Five of these bars lift cartons by vacuum, so 2,500 a year. Each spreads 0.3 bar of suction over a glued-on foam pad, 120 mm wide and about 800 mm long, with 57 cells in three rows: 40 mm pitch along, 37 mm across. An uncovered cell mustn't cost the others their grip. From the bar's centre, x along and y across, a saddle on top is screwed with M8 at x ±94, y ±20. A vacuum duct with a 40 mm port sits at x 292, with M6 at x 265, y −32 and x 319, y 32. Air fittings need M8 at x 198 and 372. One of the five also carries the valve group, whose foot needs a blind M5 at x 162, y −51; all five are made alike. Plates close the ends, each on four M5. Sensors must slide along the sides on M5. The cells pull with up to 1.5 kN in all. Keep it light.

The bar is both beam and air chamber, with one section over its whole length, so it is extruded in 6063-T6 and sawn to 780 mm. The section is 120 x 50 mm.

Strength is no issue: beyond the saddle screws, 296 mm overhang with 2 N/mm, which makes 86 N m and about 3 MPa. Threads and air shape the inside. The roof is 10 mm thick where screws are tapped through it, and the floor only 4 mm. The chamber is 90 mm wide, and 102 mm at mid-height. Above and below that the side walls stay 15 mm thick, for the end plates' M5 threads.

Each cell breathes through a 1.5 mm hole in the floor. With all 57 open they pass 101 mm², under a tenth of the port's 1,257 mm², so the port doesn't throttle them. Whether the blower keeps up with many open cells is to be tested.

A T-slot in each side takes M5 square nuts, so sensors slide without drilling. A plain groove runs below it.

CAD program (CadQuery, mm):

```python
"""Gripper bar."""

import cadquery as cq


def four(x, y):
    return [(x, y), (-x, y), (-x, -y), (x, -y)]


PITCH = {3: 0.5, 4: 0.7, 5: 0.8, 6: 1, 8: 1.25, 10: 1.5, 12: 1.75, 16: 2}
BAR = (780, 120, 50)
BAR_WALL, BAR_ROOF, BAR_PORTS, BAR_GROOVES = 4, 10, four(51, 16), (-19, -42)
SLOT_MOUTH = 5.4
SLOT_LIP = 1.8
SLOT_ROOM = (4, 8.4)
SUCKERS = [(40 * i - 360, 37 * j) for i in range(19) for j in (-1, 0, 1)]
RESTRICTOR = 1.5
CROSS_X = 94
SADDLE_SPOTS = four(CROSS_X, 20)
DUCT_X = 292
DUCT_SPOTS = [(-27, -32), (27, 32)]
DUCT_PORT = 40
VALVE_X = 198
VALVE_FOOT = (-36, -51)


def drilled_depth(d, depth):
    """How deep the drill's full diameter goes in a blind hole."""
    return depth + 3 * PITCH[d]


def tapped_holes(at, spots, d, depth):
    """Blind tapped holes, drilled into the plane at."""
    r, pilot, deep = d / 2, (d - PITCH[d]) / 2, drilled_depth(d, depth)
    hole = (
        cq.Workplane("XZ")
        .polyline([(0, -deep - 0.6 * pilot), (pilot, -deep), (pilot, -depth), (r, -depth), (r, 1), (0, 1)])
        .close()
        .revolve(360, (0, 0, 0), (0, 1, 0))
        .val()
    )
    return cq.Workplane(at).pushPoints(spots).eachpoint(lambda loc: hole.moved(loc), useLocalCoordinates=True)


BAR_ENDS = [
    cq.Plane((BAR[0] / 2, 0, -BAR[2] / 2), (0, 1, 0), (1, 0, 0)),
    cq.Plane((-BAR[0] / 2, 0, -BAR[2] / 2), (0, -1, 0), (-1, 0, 0)),
]
BAR_FITTING = (372, 0)


def extrusion():
    """The extruded section of a gripper bar, about its middle."""
    w, h = BAR[1] / 2, BAR[2] / 2
    half = [
        (w - 15, BAR_WALL - h),
        (w - 15, -10),
        (w - 9, -10),
        (w - 9, 10),
        (w - 15, 10),
        (w - 15, h - 5),
        (w - 22, h - 5),
        (w - 22, h - BAR_ROOF),
    ]
    section = cq.Workplane("YZ", origin=(-BAR[0] / 2, 0, -h))
    skin = section.rect(BAR[1], BAR[2]).extrude(BAR[0]).edges("|X").fillet(2)
    chamber = (
        section.polyline(half + [(-y, z) for y, z in half[::-1]])
        .close()
        .extrude(BAR[0])
        .edges("|X")
        .fillet(2)
    )
    grooves = (
        section.pushPoints([(way * w, z + h) for way in (1, -1) for z in BAR_GROOVES])
        .rect(6, SLOT_MOUTH)
        .extrude(BAR[0])
    )
    rooms = (
        section.pushPoints([(way * (w - SLOT_LIP - SLOT_ROOM[0] / 2), BAR_GROOVES[0] + h) for way in (1, -1)])
        .rect(*SLOT_ROOM)
        .extrude(BAR[0])
    )
    return skin.cut(chamber).cut(grooves).cut(rooms)


top = cq.Workplane("XY")
part = (
    extrusion()
    .cut(top.pushPoints(SADDLE_SPOTS + [BAR_FITTING, (VALVE_X, 0)]).circle(8 / 2).extrude(-BAR_ROOF))
    .cut(top.pushPoints([(DUCT_X + x, y) for x, y in DUCT_SPOTS]).circle(6 / 2).extrude(-BAR_ROOF))
    .cut(top.center(DUCT_X, 0).circle(DUCT_PORT / 2).extrude(-BAR_ROOF))
    .cut(
        cq.Workplane("XY", origin=(0, 0, -BAR[2]))
        .pushPoints(SUCKERS)
        .circle(RESTRICTOR / 2)
        .extrude(BAR_WALL)
    )
)

for end in BAR_ENDS:
    part = part.cut(tapped_holes(end, BAR_PORTS, 5, 14))
part = part.cut(tapped_holes(cq.Plane((VALVE_X, 0, 0), (1, 0, 0), (0, 0, 1)), [VALVE_FOOT], 5, 8))

result = part
```
